- Top cover of a window cleaning robot, lifted by hand, wetted and posted; 50,000 a year.
- Datum: glass z = 0, x lengthwise, mm. Height limit 75.
- Chassis outline: 290 long, 121 wide at x = 0, 139 at x = ±51. Its lip stands 1.25 inside that, up to z = 27. Its band, z = 17 to 25, stays in sight; on both flanks it has recesses 1.25 deep for tabs of the cover, at x = ±(17.6 to 37) and ±(47.5 to 50.5).
- 2.9 screws rise through pillars: tops z = 42 at ±(49, 58.5) and ±(76, -58.8); z = 36 at (±133, ±19). The one at (-133, 19) takes a rope's 450 N and has a 6.3 socket, 2 deep. The rope leaves toward -x, from about y = 7 to 31, below z = 33.
- Button 15.5 at x = 40.3; infrared window 16.5 x 35.5 at 73.5, its length across; lamps at x = 91, y = 0, ±11; buzzer below x = 114.
- Board, top z = 51.2, hangs from screws at (40.3, ±14), (84.5, -5.5); 2.5 holes at (31, ±13) centre it.
- Fill plug 33 x 18.5 at (-73.8, -52.6), on a tank neck 14.6 across with a foam ring round it.
- Lead enters at (-143, 0, 43), in a sleeve 7 across with a nose of 6. A clamp, top z = 40.8, holds it from below with 2.9 screws at (-132, ±7.5). Mist, 6.7 across, leaves at (-123, -53.7, 35.5), toward 235°.
- The central fan reaches z = 63; its air must get out.

The cover must be light, tough and clean to look at, with openings in five directions. At 50,000 a year that means ABS, injection moulded, with 2 mm walls. The crown is at 68 mm, which leaves 3 mm between the fan and the inside.

Each flank has a grip scoop 61 mm long. Ten slots, 2.3 mm wide, open into each one and let out the fan's air: about 147 mm² a side. One slide forms each scoop with its slots. A third forms the spray dimple, whose 7.5 mm hole clears the mist, and a fourth the hole for the lead.

All screw bosses hang from the top, so they draw with the core. The one over the rope's pillar is 6 mm across and stands 2 mm deep in the socket, so it holds the pillar's upper end when the rope pulls.

The fill plug lies in a well, whose floor has a 16 mm hole for the tank's neck. The floor presses on the foam ring round the neck, which keeps spilt water out of the body. The skirt laps outside the chassis lip with 0.15 mm of play.

The part in CadQuery (millimetres):

```python
"""Shell."""

import math
import cadquery as cq

WALL, THIN, DRAFT = 2, 1.6, 1
SLOPE = math.tan(math.radians(DRAFT))
LEAD_IN = 0.4
BIG_PILOT = 2.3
BIG_BOSS = 6
SMALL_PILOT, SMALL_CLEAR, SMALL_BOSS = 1.75, 2.5, 4.6  # for thread-forming screws 2.2 x 6.5
PILOT_GRIP = 4  # depth at which a pilot hole has its size
FOOT = [(0, 60.6), (9, 60.6), (18, 60.7), (25, 61.4), (31, 63.4), (37, 66.5), (43, 68.6), (51, 69.3), (62, 69.2),
        (76, 68.2), (90, 66.3), (105, 62.7), (119, 57), (130, 48.6), (137.5, 38.6), (142, 27), (144.4, 13.5), (145, 0)]
BROW = [(0, 49), (10, 49), (20, 49.2), (28, 51), (34.6, 55.5), (40, 61.7), (45.8, 66.3), (54, 67.9), (64, 68),
        (77, 67), (90, 65.1), (104.6, 61.6), (118.2, 56), (128.8, 47.7), (136.1, 38), (140.4, 26.5), (142.7, 13.2), (143.3, 0)]
STRETCHES = (8, 11, 15)  # the points at which waist, flank, corner and end meet
KNEE = 4  # height over which the wall turns from upright into its lean
BROW_R = 2.5
CROWN, ARCH_X, ARCH_Y = 68, 650, 700  # height of the top, and its radii along and across
DISH_L, DISH_W, DISH_R, DISH_BANK, DISH_DEEP = 209, 75, 30, 9, 3.5  # the shallow dish in the top
DISH_FADE = (25, 95)  # it deepens between these distances from the middle
BAND_LOW, BAND_TOP = 17, 25
LAP = 1.1
LIP_TOP = 27
TABS = [(17.6, 37), (47.5, 50.5)]  # stretches of x where the shell reaches down over the band
SCOOP_L, SCOOP_R, SCOOP_END, SCOOP_BLEND = 61, 19, 10, 3
SCOOP_Y, SCOOP_Z = 67.7, 54  # axis of the grip scoop
VENT_W, VENT_PITCH, VENT_Z = 2.3, 5, 51.5
VENT_HIGHS = [4.5, 6, 7.5, 8, 8.5, 8.5, 8, 7.5, 6, 4.5]
BUTTON_X, BUTTON_D, BUTTON_PLAY = 40.3, 15.5, 0.3
BUTTON_FLANGE_D = 17.6
BUTTON_STOP = 63
WINDOW_X, WINDOW_L, WINDOW_W, WINDOW_T, WINDOW_LEDGE = 73.5, 35.5, 16.5, 1.2, 2
LAMPS, PINHOLE = [(91, -11), (91, 0), (91, 11)], 1.3
GUIDE_D = 3
GUIDE_SEAT = 56
GUIDE_PLAY = 0.15
BUZZER_X, BUZZER_HOLE, BUZZER_PITCH, BUZZER_ROWS = 111.2, 1, 2.2, 4
FILL_AT, FILL_L, FILL_W, FILL_T, FILL_PROUD = (-73.8, -52.6), 33, 18.5, 2.6, 0.4
FILL_WELL_HOLE, FILL_WELL_LOW = 16, FILL_PROUD - FILL_T - THIN  # the plug lies in a closed well, through whose floor the tank's neck rises
BEVEL = 14  # edges of window and plug, so that their seats draw on the sloping top
NOZZLE_AT, NOZZLE_TURN = (-123, -53.7, 35.5), 235
DIMPLE_D, DIMPLE_DEEP = 16.5, 2.3
NOZZLE_D = 7.5  # clears the mist's cone, 6.7 across here
DIMPLE_RUN_OUT = 0.8  # its cone runs on so far beyond the wall
DIMPLE_MOUTH = DIMPLE_D + (DIMPLE_D - NOZZLE_D) * DIMPLE_RUN_OUT / DIMPLE_DEEP
CORD_Z = 43
SLEEVE_NOSE = 6
SLEEVE_X, SLEEVE_D = -142.7, 7  # strain relief of the lead
CLAMP_X = -132
CLAMP_Y = 7.5
CLAMP_TOP = 40.8
CLAMP_BITE = 0.45  # saddle and clamp each squeeze the sleeve onto the cord by so much
END_TOWER = (133, 19, 36)  # x, y and top of the pillars that join chassis and shell: one in each corner
SIDE_TOWERS = [(49, 58.5, 42), (76, -58.8, 42)]  # and these, with the two opposite them
ROPE_AT, ROPE_POST_D, ROPE_SOCKET, ROPE_WAY, ROPE_TOP = (-END_TOWER[0], END_TOWER[1]), 12, 2, 6, 33
SMALL_T = 1.2  # thickness of the board that hangs from the top
KEY_Z = 50
KEY_SCREWS = [(BUTTON_X, -14), (BUTTON_X, 14), (84.5, -5.5)]  # two of them flank the switch and take the finger's force
KEY_PEGS = [(31, -13), (31, 13)]  # they centre the button in its hole


def polar(r, degrees):
    return r * math.cos(math.radians(degrees)), r * math.sin(math.radians(degrees))


def ease(t):
    t = min(max(t, 0), 1)
    return t * t * (3 - 2 * t)


def top_z(x, y):
    """Height of the shell's top: a double arch, less the dish."""
    u, v = abs(x) - DISH_L / 2 + DISH_R, abs(y) - DISH_W / 2 + DISH_R
    outside = math.hypot(max(u, 0), max(v, 0)) + min(max(u, v), 0) - DISH_R
    dish = DISH_DEEP * ease((abs(x) - DISH_FADE[0]) / (DISH_FADE[1] - DISH_FADE[0])) * ease(0.5 - outside / DISH_BANK)
    return CROWN - x * x / (2 * ARCH_X) - y * y / (2 * ARCH_Y) - dish


def top_plane(x, y):
    """The plane that touches the shell's top at x, y."""
    along, across = top_z(x + 0.5, y) - top_z(x - 0.5, y), top_z(x, y + 0.5) - top_z(x, y - 0.5)
    return cq.Plane((x, y, top_z(x, y)), (1, 0, along), (-along, -across, 1))


WINDOW = top_plane(WINDOW_X, 0)
FILL = top_plane(*FILL_AT)
NOZZLE = cq.Plane(NOZZLE_AT, (*polar(1, NOZZLE_TURN + 90), 0), (*polar(1, NOZZLE_TURN), 0))
PILLARS = [(s * x, s * y, z) for x, y, z in (*SIDE_TOWERS, END_TOWER, (*ROPE_AT, END_TOWER[2])) for s in (1, -1)]


def post(points, d, tip, root):
    """Round bosses or cores, d across at the level tip and drafted toward the level root above it."""
    high = root - tip
    return cq.Workplane().newObject(
        [cq.Solid.makeCone(d / 2, d / 2 + high * SLOPE, high, cq.Vector(x, y, tip)) for x, y in points])


def rod(points, d, z0, z1):
    return cq.Workplane(origin=(0, 0, z0)).pushPoints(points).circle(d / 2).extrude(z1 - z0)


def pilot(x, y, d, mouth, floor):
    """The cored hole for a thread-forming screw: d across where the thread grips, with a little over half a degree of draft."""
    deep, slope = floor - mouth, 0.6 * SLOPE
    return cq.Solid.makeCone(d / 2 + PILOT_GRIP * slope, d / 2 + (PILOT_GRIP - deep) * slope, deep, cq.Vector(x, y, mouth))


def rib(a, b, thick, root, tip):
    """A drafted wall from a to b, of that thickness at the level root, down to the level tip."""
    a, b = cq.Vector(a), cq.Vector(b)
    way, middle = b - a, (a + b) * 0.5
    foot = cq.Plane((middle.x, middle.y, root), way, (0, 0, -1))
    return cq.Workplane(foot).rect(way.Length, thick).extrude(root - tip, taper=DRAFT)


def plan(z, inset=0, upright=False):
    """The body's outline at height z, set in by inset. Upright: the outline of the foot, without lean or draft."""
    def risen(level):
        return math.hypot(max(level - BAND_TOP, 0), KNEE) - KNEE

    quarter = [cq.Vector(*foot, z) + (cq.Vector(*brow) - cq.Vector(*foot)) * (0 if upright else risen(z) / risen(top_z(*brow)))
               for foot, brow in zip(FOOT, BROW)][::-1]
    half = quarter + [cq.Vector(-p.x, p.y, z) for p in quarter[-2::-1]]
    ring = half + [cq.Vector(p.x, -p.y, z) for p in half[-2:0:-1]]
    inset += 0 if upright else SLOPE * (z - BAND_TOP)
    steps = [math.dist(a, b) for a, b in zip(FOOT, FOOT[1:])]
    steps = (steps[::-1] + steps) * 2
    ways = [((p - ring[k - 1]) * (steps[k] / steps[k - 1]) + (ring[(k + 1) % len(ring)] - p) * (steps[k - 1] / steps[k])).normalized()
            for k, p in enumerate(ring)]
    ring = [p + cq.Vector(-way.y, way.x, 0) * inset for p, way in zip(ring, ways)] * 2
    count = len(FOOT) - 1
    cuts = sorted(n * count + s * k for n in (1, 3) for s in (1, -1) for k in STRETCHES)
    return cq.Wire.assembleEdges([
        cq.Edge.makeSpline(ring[a:b + 1], tangents=[ways[a], ways[b % len(ways)]],
                           parameters=[float(sum((steps * 2)[a:k])) for k in range(a, b + 1)], scale=False)
        for a, b in zip(cuts, cuts[1:] + [cuts[0] + 4 * count])])


def upright_body(*levels):
    """The foot's outline lofted through (z, inset) levels."""
    return cq.Solid.makeLoft([plan(z, inset, upright=True) for z, inset in levels], True)


def hull(inset, low):
    """The shell's body from the level low up, inset from its outer face: lofted walls under the lofted top."""
    def section(x):
        ys = range(-75, 76, 3)
        arch = cq.Edge.makeSpline([cq.Vector(x, y, top_z(x, y) - inset) for y in ys], parameters=[float(y) for y in ys])
        corners = [arch.endPoint(), cq.Vector(x, ys[-1], 90), cq.Vector(x, ys[0], 90), arch.startPoint()]
        return cq.Wire.assembleEdges([arch, *(cq.Edge.makeLine(a, b) for a, b in zip(corners, corners[1:]))])

    walls = cq.Solid.makeLoft([plan(low + (CROWN + 5 - low) * k / 10, inset) for k in range(11)])
    above = cq.Solid.makeLoft([section(x) for x in range(-150, 151, 3)])
    body = cq.Workplane(obj=walls).cut(above)
    if not inset:
        body = body.faces(">Z").edges().fillet(BROW_R)
    return body


def scoop(side, more=0):
    """The round-ended barrel that forms a grip scoop."""
    barrel = (
        cq.Workplane(cq.Plane((0, side * SCOOP_Y, SCOOP_Z), (0, 0, -1), (1, 0, 0)))
        .cylinder(SCOOP_L + 2 * more, SCOOP_R + more)
        .edges("%CIRCLE")
        .fillet(SCOOP_END + more)
    )
    if more:  # behind the scoop the wall runs straight up, so that the core draws
        outline = (
            cq.Sketch()
            .rect(SCOOP_L + 2 * more - 0.1, 2 * (SCOOP_R + more) - 0.1)
            .vertices()
            .fillet(SCOOP_END + more)
        )
        barrel = barrel.union(
            cq.Workplane(origin=(0, side * SCOOP_Y, SCOOP_Z - 0.5))
            .placeSketch(outline)
            .extrude(SCOOP_R + more + 2, taper=-DRAFT)
        )
    return barrel


def vents(side):
    slots = cq.Workplane("XZ", origin=(0, side * (SCOOP_Y - SCOOP_R) + 3 * WALL, 0))
    for k, high in enumerate(VENT_HIGHS):
        slots = slots.moveTo((k - (len(VENT_HIGHS) - 1) / 2) * VENT_PITCH, VENT_Z).slot2D(high, VENT_W, 90)
    return slots.extrude(6 * WALL)


def dimple():
    """The spray dimple, in the nozzle's plane, and its hole."""
    cone = cq.Solid.makeCone(NOZZLE_D / 2, DIMPLE_MOUTH / 2, DIMPLE_DEEP + DIMPLE_RUN_OUT, cq.Vector(0, 0, -DIMPLE_DEEP))
    hollow = cq.Workplane(obj=cone.moved(cq.Location(NOZZLE)))
    floor = hollow.faces(cq.selectors.DirectionMinMaxSelector(NOZZLE.zDir, False)).val()
    return hollow.union(cq.Solid.extrudeLinear(floor, cq.Vector(0, 5, 0)))  # the hole runs along y, as the mould's slide does


def cord_hole():
    return cq.Workplane("YZ", origin=(SLEEVE_X + 3.5, 0, CORD_Z)).circle(SLEEVE_NOSE / 2 + 0.1).extrude(-9)


def bevelled_oval(plane, length, width, top, thick, turn=0):
    """An oval that narrows from its top face down."""
    less = 2 * thick * math.tan(math.radians(BEVEL))
    return (
        cq.Workplane(plane)
        .workplane(offset=top)
        .slot2D(length, width, turn)
        .workplane(offset=-thick)
        .slot2D(length - less, width - less, turn)
        .loft()
    )


def shell_openings():
    """The holes in the shell's top: button, window, filler, lamps and buzzer."""
    neck = FILL.toWorldCoords((0, 0, FILL_WELL_LOW + THIN / 2))
    openings = (
        cq.Workplane()
        .union(post([(BUTTON_X, 0)], BUTTON_D + 2 * BUTTON_PLAY, BUTTON_STOP - 1, CROWN + 1))
        .union(bevelled_oval(WINDOW, WINDOW_L + 0.45, WINDOW_W + 0.45, 0.5, WINDOW_T + 0.5, 90))
        .union(bevelled_oval(WINDOW, WINDOW_L - 2 * WINDOW_LEDGE, WINDOW_W - 2 * WINDOW_LEDGE, 0, 2 * WALL, 90))
        .union(bevelled_oval(FILL, FILL_L + 0.3, FILL_W + 0.3, FILL_PROUD, FILL_T))
        .union(post([(neck.x, neck.y)], FILL_WELL_HOLE, neck.z - WALL - 0.5, neck.z + WALL + 0.5))
        .union(rod(LAMPS, PINHOLE, GUIDE_SEAT - 1, CROWN))
    )
    for row in range(BUZZER_ROWS):
        openings = openings.union(
            cq.Workplane(origin=(BUZZER_X + row * BUZZER_PITCH * math.sin(math.pi / 3), 0, KEY_Z))
            .rarray(1, BUZZER_PITCH, 1, BUZZER_ROWS - row)
            .circle(BUZZER_HOLE / 2)
            .extrude(CROWN - KEY_Z)
        )
    return openings


def shell_outside():
    """The shell as a solid body, with all that is sunk into it from outside."""
    outside = hull(0, BAND_LOW).cut(scoop(1)).cut(scoop(-1))
    rims = [edge for face in outside.faces().vals() for rim in face.innerWires() for edge in rim.Edges()]
    outside = outside.newObject(rims).fillet(SCOOP_BLEND)
    for sunk in (shell_openings(), vents(1), vents(-1), dimple(), cord_hole()):
        outside = outside.cut(sunk)
    return outside


def band_gaps():
    """What is cut from the shell's skirt to show the band, and the notch for the rope."""
    far, low = 200, BAND_LOW - 10
    edges = [TABS[0][0], TABS[0][1], TABS[1][0], TABS[1][1], far]
    edges = [-x for x in edges[::-1]] + edges
    gaps = cq.Workplane("XZ", origin=(0, far, 0))
    for x0, x1 in zip(edges[::2], edges[1::2]):
        gaps = gaps.polyline([(x0 - 0.6, low), (x1 + 0.6, low), (x1, BAND_TOP), (x0, BAND_TOP)]).close()
    gaps = gaps.extrude(2 * far)
    half = ROPE_POST_D / 2 + ROPE_WAY + 1
    top_half = half - (ROPE_TOP - low) / math.tan(math.radians(87))
    y = ROPE_AT[1]
    notch = (
        cq.Workplane("YZ", origin=(ROPE_AT[0], 0, 0))
        .polyline([(y - half, low), (y + half, low), (y + top_half, ROPE_TOP), (y - top_half, ROPE_TOP)])
        .close()
        .extrude(-far - ROPE_AT[0])
    )
    return gaps.union(notch)


def shell_room():
    """The room inside the shell, round its bosses and ribs."""
    key_top = KEY_Z + SMALL_T
    fittings = scoop(1, WALL).union(scoop(-1, WALL))
    for x, y, z in PILLARS:
        at = cq.Vector(x, y)
        out = cq.Vector(0, math.copysign(1, y)) if abs(x) < END_TOWER[0] else cq.Vector(math.copysign(1, x), 0)
        fittings = (
            fittings
            .union(post([(x, y)], BIG_BOSS, z, CROWN))
            .union(rib(at + out * 2, at + out * 12, THIN, CROWN, z + ROPE_SOCKET + 0.5))
        )
    fittings = (
        fittings
        .union(post(KEY_SCREWS, SMALL_BOSS, key_top, CROWN))
        .union(post(KEY_PEGS, SMALL_CLEAR + 0.7, key_top, CROWN))
    )
    peg = (
        cq.Workplane("XZ")
        .polyline([(0, key_top), (SMALL_CLEAR / 2 - 0.05, key_top), (SMALL_CLEAR / 2 - 0.05, KEY_Z),
                   (SMALL_CLEAR / 2 - LEAD_IN, KEY_Z - 0.6), (0, KEY_Z - 0.6)])
        .close()
        .revolve(360, (0, 0, 0), (0, 1, 0))
    )
    for x, y in KEY_PEGS:
        fittings = fittings.union(peg.translate((x, y, 0)))
    fittings = (
        fittings
        .union(post(LAMPS, GUIDE_D + 2.4, GUIDE_SEAT - 3, CROWN))
        .union(post([(BUTTON_X, 0)], BUTTON_FLANGE_D + 1, BUTTON_STOP, CROWN + 1))
        # ledge for the window
        .union(bevelled_oval(WINDOW, WINDOW_L + 3, WINDOW_W + 3, -WALL / 2, WINDOW_T + 0.4, 90))
        # the filler's well
        .union(bevelled_oval(FILL, FILL_L + 3.5, FILL_W + 3.5, -WALL / 2, -WALL / 2 - FILL_WELL_LOW))
        .union(post([(CLAMP_X, CLAMP_Y), (CLAMP_X, -CLAMP_Y)], BIG_BOSS, CLAMP_TOP, CROWN))
        # saddle for the lead
        .union(rib((CLAMP_X, -CLAMP_Y), (CLAMP_X, CLAMP_Y), 2.6, CROWN, CORD_Z + 0.5))
        .cut(cq.Workplane("YZ", origin=(CLAMP_X - 2, 0, CORD_Z - CLAMP_BITE)).circle(SLEEVE_D / 2).extrude(4))
    )
    behind = NOZZLE.origin - NOZZLE.zDir * (DIMPLE_DEEP - 1.5) - cq.Vector(0, 0, NOZZLE_AT[2])
    fittings = fittings.union(
        rib(behind - NOZZLE.xDir * DIMPLE_D, behind + NOZZLE.xDir * DIMPLE_D, 6, CROWN, BAND_TOP))  # pad behind the dimple
    for x, y, z in PILLARS + [(x, y, key_top) for x, y in KEY_SCREWS] + [(CLAMP_X, s * CLAMP_Y, CLAMP_TOP) for s in (1, -1)]:
        fittings = fittings.cut(pilot(x, y, SMALL_PILOT if z == key_top else BIG_PILOT, z, top_z(x, y) - WALL + 0.4))
    fittings = fittings.cut(rod(LAMPS, GUIDE_D + GUIDE_PLAY, KEY_Z, GUIDE_SEAT))
    return (
        hull(WALL, LIP_TOP - 1)
        .cut(fittings)
        .union(upright_body((BAND_LOW - 10, LAP - 0.3), (LIP_TOP + 0.2, LAP)))
        .union(band_gaps())
    )


result = shell_outside().cut(shell_room())
```
